- One half of the case of a three-stage spur reducer that hangs on a rail cart's drive axle. 60 a year.
- Datum: axle axis in the joint plane; x towards the motor, z into this half.
- Bearing seats, each starting at z = 74: 105 x 16 mm at x = 0, 52 x 15 at 97.5, 47 x 14 at 170.25, 40 x 12 at 237.75. The axle passes through and needs a 95 x 10 seal.
- Gears inside: 120 mm across at x = 97.5, up to z = 36; 112.5 mm at 170.25, up to z = 66. The other half holds a 150 mm gear about the axle, down to z = -68. The two halves should be alike before machining.
- A torque arm bolts on at z = 104: four M8 on a 145 mm circle about x = 237.75. It takes 2.0 kN at x = 365.
- Bearing loads: 4.9 kN at 97.5, 3.8 kN at 170.25.
- Down is -105° from x, towards -y. Nothing may hang more than 95 mm below the axle.
- Oil inside, dust outside. Breather, drain plug and level plug are M12 x 1.5; the oil stands 50 mm above the axle.

Four bearing seats in line, an oil-tight shell and 60 pieces a year point to a sand casting in grey iron, milled on the joint, bosses and seats.

The shell follows two arcs, 78 mm about the axle and 86 mm about the input, joined by tangents. The first leaves 3 mm round the 150 mm gear at the joint, but draft takes that down to 1.2 mm at the gear's far face, too little for a sand casting. The other half is therefore milled out to 78 mm round the gear, and one pattern serves both halves. Walls are 6 mm and the floor 10 mm, with 1 to 1.5° of draft. The floor is too thin for the bearings, so one raised strip carries all four seats out to z = 104. Ears on it take the arm's screws, breather and drain.

The joint flange is 14 mm thick, with ten tapped M8 holes. It is cut flat 85 mm from the axle, inside the 95 allowed. There are flats on both sides, because the other half lies mirrored.

The two 8 mm dowel holes are 436 mm apart. They are reamed through both halves together, since separate drilling would not hold that distance closely enough. Before that, mandrels in the seats of the axle and the input shaft bring the halves into line, as the screws have play. The pair is marked and stays together.

The part in build123d (millimetres):

```python
"""Arm case."""

import math
from build123d import *

BASE = (Align.CENTER, Align.CENTER, Align.MIN)
SIDES = (1, -1)
CORNERS = ((1, -1), (-1, -1), (1, 1), (-1, 1))
PITCH = {4: 0.7, 5: 0.8, 6: 1, 8: 1.25, 12: 1.75, 16: 2}
EDGE_BREAK = 0.5  # at 45 degrees, round the milled face of the bosses
END_FLOAT = 0.3
LEAN = 15
STAGES = ((1.25, 20, 88), (1.5, 19, 78), (3, 17, 48))  # module, pinion, gear
THIRD_X, SECOND_X, INPUT_X = (sum(m * (a + b) / 2 for m, a, b in STAGES[k:]) for k in (2, 1, 0))
B6007, B6203, B6303, NJ205, B6915 = (35, 62, 14), (17, 40, 12), (17, 47, 14), (25, 52, 15), (75, 105, 16)
INPUT_SEAL = (35, 52, 7)
AXLE_SEAL = (75, 95, 10)
ROOM_R, ROOM_H, WALL, FLOOR_T, CASE_H = (78, 86), 74, 6, 10, 104
CASE_FLANGE_W, CASE_FLANGE_T, CASE_LOW, BOSS_R = 22, 14, 85, 64
CASE_SCREWS = [(x, s * y) for x, y in ((-82, 48), (80, 98), (165, 101), (255, 102), (330, 47)) for s in SIDES]
CASE_DOWELS, DOWEL_D = ((-95, 0), (INPUT_X + 103, 0)), 8
DRAIN_R = 63
LEVEL_AT = (134, 21)
BREATHER_AT = (120, 62)
EAR_R = 11
CASE_PLUGS = [BREATHER_AT, tuple(Vector(DRAIN_R, 0).rotate(Axis.Z, -90 - LEAN))[:2], LEVEL_AT]
CASE_THREAD = 18
MOTOR_PCD = 145
MOTOR_BOLTS = [(sx * MOTOR_PCD / 8**0.5, sy * MOTOR_PCD / 8**0.5) for sx, sy in CORNERS]


def half_section(profile):
    """Half of a turned section from (diameter, z) corners; a third figure is a chamfer or, if negative, a radius."""
    with BuildSketch() as section:
        Polygon(*[(d / 2, z) for d, z, *_ in profile], align=None)
        for d, z, *edge in profile:
            for size in edge:
                (chamfer if size > 0 else fillet)(section.vertices().sort_by_distance((d / 2, z, 0))[0], abs(size))
    return section.sketch


def turned(profile):
    with BuildPart() as part:
        with BuildSketch(Plane.XZ):
            add(half_section(profile))
        revolve(axis=Axis.Z)
    return part.part


def drill_point(d):
    """Length of the cone that a 140 degree drill leaves."""
    return d / 2 * math.tan(math.radians(20))


def tap_hole(d, deep):
    """What a blind tapped hole takes away below z = 0: the thread, and three pitches more of drilled hole."""
    core, floor = round(d - PITCH[d] + 0.01, 1), -deep - 3 * PITCH[d]
    return turned([(0, 0), (d, 0), (d, -deep), (core, -deep), (core, floor), (0, floor - drill_point(core))])


def case_outline(grow):
    """Two arcs, about the axle and about the input shaft, and their tangents."""
    a, b = (r + grow for r in ROOM_R)
    sine = (b - a) / INPUT_X
    cosine = math.sqrt(1 - sine**2)
    with BuildSketch() as outline:
        with BuildLine():
            near = ThreePointArc((-a * sine, a * cosine), (-a, 0), (-a * sine, -a * cosine))
            far = ThreePointArc((INPUT_X - b * sine, -b * cosine), (INPUT_X + b, 0), (INPUT_X - b * sine, b * cosine))
            Line(near @ 1, far @ 0)
            Line(far @ 1, near @ 0)
        make_face()
    return outline.sketch


def boss_outline():
    """One raised strip for the bearings, with ears for the torque arm's screws (on the other half, the motor's) and the oil plugs."""
    with BuildSketch() as outline:
        Circle(BOSS_R)
        with Locations((INPUT_X / 2, 0)):
            Rectangle(INPUT_X, 102)
        with Locations((INPUT_X, 0)):
            Circle(BOSS_R)
            with PolarLocations(MOTOR_PCD / 2 - 8, 4, 45):
                SlotCenterToCenter(16, 20)
        with Locations(CASE_PLUGS[1]):
            Circle(EAR_R)
        with Locations((BREATHER_AT[0], BREATHER_AT[1] / 2)):
            SlotCenterToCenter(BREATHER_AT[1], 2 * EAR_R, rotation=90)
        corners = [v for v in outline.vertices() if abs(abs(v.Y) - 51) < 0.01 or any(abs((Vector(v) - (x, 0)).length - BOSS_R) < 0.01 for x in (0, INPUT_X))]
        fillet(corners, 3)
    return outline.sketch


def case_room(stock=0):
    with BuildPart() as room:
        with BuildSketch(Plane.XY.offset(-stock)):
            add(case_outline(0))
        extrude(amount=ROOM_H + stock, taper=1.5)
        fillet(room.edges().group_by(Axis.Z)[-1], 4)
    return room.part


def case_body(stock=0):
    """The outside of either half, its joint on z = 0. stock: on the joint and on the bosses."""
    roof = ROOM_H + FLOOR_T
    with BuildPart() as case:
        extrude(case_outline(WALL), roof, taper=1)
        fillet(case.edges().group_by(Axis.Z)[-1], 5)
        with BuildSketch(Plane.XY.offset(-stock)):
            add(case_outline(WALL + CASE_FLANGE_W))
            for s in SIDES:  # flats, for the clearance above the rails
                with Locations(Rot(0, 0, s * (90 + LEAN)) * Pos(CASE_LOW, 0)):
                    Rectangle(60, 400, align=(Align.MIN, Align.CENTER), mode=Mode.SUBTRACT)
        extrude(amount=CASE_FLANGE_T + stock, taper=1)
        with BuildSketch(Plane.XY.offset(roof)):
            add(boss_outline())
        extrude(amount=CASE_H + stock - roof, taper=1)
        for level in (CASE_FLANGE_T, roof):
            fillet(case.faces().filter_by(Plane.XY).sort_by(lambda f: abs(f.center().Z - level))[0].inner_wires()[0].edges(), 2.5)
    return case.part


def case_seats(motor_side):
    """For each shaft: its x, the bearing, and the seal if the shaft comes out."""
    return [(0, B6915, AXLE_SEAL), (THIRD_X, NJ205, None), (SECOND_X, B6303, None), (INPUT_X, B6007, INPUT_SEAL) if motor_side else (INPUT_X, B6203, None)]


def seat_steps(bearing, seal, motor_side):
    """The shoulder's z, and the diameter and end of the bore behind it."""
    shoulder = ROOM_H + bearing[2] + END_FLOAT * motor_side
    return (shoulder, seal[1], CASE_H) if seal else (shoulder, bearing[1] - 8, shoulder + 2)


def bored_case(motor_side):
    """The halves close metal on metal, on a film of flange sealant that is not drawn"""
    with BuildPart() as case:
        add(case_body())
        chamfer(case.edges().group_by(Axis.Z)[-1], EDGE_BREAK)
        add(case_room(), mode=Mode.SUBTRACT)
        for x, bearing, seal in case_seats(motor_side):
            seat, (shoulder, d, end) = bearing[1], seat_steps(bearing, seal, motor_side)  # H7
            with Locations((x, 0)):
                add(turned([(0, ROOM_H), (seat + 1, ROOM_H), (seat, ROOM_H + 0.5), (seat, shoulder), (d, shoulder), (d, end), (0, end)]), mode=Mode.SUBTRACT)
        with Locations(CASE_DOWELS):
            Hole(DOWEL_D / 2)  # H7, reamed through both halves together
        with Locations((INPUT_X, 0, CASE_H)), Locations(MOTOR_BOLTS):
            add(tap_hole(8, CASE_THREAD), mode=Mode.SUBTRACT)
    return case.part


with BuildPart() as case:
    add(bored_case(False))
    with Locations(CASE_SCREWS):
        Cylinder(8 / 2, CASE_FLANGE_T, align=BASE, mode=Mode.SUBTRACT)
    with Locations(CASE_PLUGS):
        Hole(12 / 2)

result = case.part
```
